Four posts align the halves of a stamping die, so eight are made a year. Each stands in a 50.8 mm bore through a 75 mm steel shoe and must come out by hand tools and return to the same place. On it rolls a bought ball cage, 92 mm long and 62 mm across, with 6.35 mm balls, the outermost centred 11.5 mm from its ends; these run in a bushing of 63.5 mm bore in the other half, without play. The press stroke is 75 mm. A cap on the post's end keeps the cage on. Measured from the shoe's face, smaller guide pins reach 126 mm, and the balls must engage at least 50 mm before them; post and cap together may reach 255 mm. Clamps hold the post down from the face side and stand 14 mm high.

Two balls and the post must slightly overfill the bushing. A track of 50.825 mm gives 50.825 + 12.7 = 63.525 mm, so the balls run with 0.025 mm of preload and no play.

Balls press on small spots, so the surface must be hard and the core tough: 16MnCr5, case hardened 1.2 mm deep to 58 HRC.

The seat is 50.79 mm and 50 mm long. It slips into its bore by hand, and a 60 x 6 mm flange, drawn onto the shoe by the clamps, squares it. Seat, flange and track are ground in one holding, so they agree. No wheel can grind a sharp corner between seat and flange: it leaves a fillet of some 0.3 mm, which, with only 0.005 mm of clearance a side, would ride on the bore's sharp edge and hold the flange off the shoe. So a groove 2 mm wide and 0.5 mm deep runs round the seat, right against the flange, and is carried 0.3 mm deep into the flange's underside, out to 53 mm across; else the wheel's rounded edge would leave a raised ring there, which lands on the shoe.

The post reaches 205 mm. That leaves the cage 205 − 92 − 14 = 99 mm to roll, against the 38 mm it needs, half the stroke. Its outermost balls lead the pins by about 67 mm. An M8 thread in the end holds the cap.

The model, in OpenSCAD:

```openscad
// Guide post.

$fn = 96;

LEAD_IN = 2;
CORE = 6.8;  // tap drill for M8
RUN_OUT = 4;  // drilled beyond a blind thread
THREAD_D = 8;
THREAD_DEPTH = 22;  // of full thread, in the post's end
POST_D = 50.8;
POST_OUT = 205;
POST_SEAT = 50;
POST_FIT = 0.01;
FLANGE_D = 60;
FLANGE_T = 6;
GROOVE_W = 2;  // round the seat's root, clear of the grinding wheel's edge
GROOVE_DEPTH = 0.5;
GROOVE_D = 53;  // its reach across the flange's underside
GROOVE_RISE = 0.3;  // its depth there
TRACK_D = POST_D + 0.025;  // ground oversize, which preloads the balls
eps = 0.01;

// Hole going down from z = 0, open at the top
module hole(d, depth) {
    translate([0, 0, -depth])
        cylinder(d = d, h = depth + eps);
}

module tapped(d, depth) {
    hole(CORE, depth + RUN_OUT);
    hole(d, depth);
}

module post() {
    seat_r = (POST_D - POST_FIT) / 2;
    track_r = TRACK_D / 2;

    rotate_extrude()
        polygon([
            [0, -POST_SEAT],
            [seat_r - LEAD_IN, -POST_SEAT],
            [seat_r, -POST_SEAT + LEAD_IN],
            [seat_r, -GROOVE_W],
            [seat_r - GROOVE_DEPTH, -GROOVE_W],
            [seat_r - GROOVE_DEPTH, GROOVE_RISE],
            [GROOVE_D / 2, GROOVE_RISE],
            [GROOVE_D / 2, 0],
            [FLANGE_D / 2, 0],
            [FLANGE_D / 2, FLANGE_T],
            [track_r, FLANGE_T],
            [track_r, POST_OUT - LEAD_IN],
            [track_r - LEAD_IN, POST_OUT],
            [0, POST_OUT]
        ]);
}

difference() {
    post();
    translate([0, 0, POST_OUT])
        tapped(THREAD_D, THREAD_DEPTH);
}
```
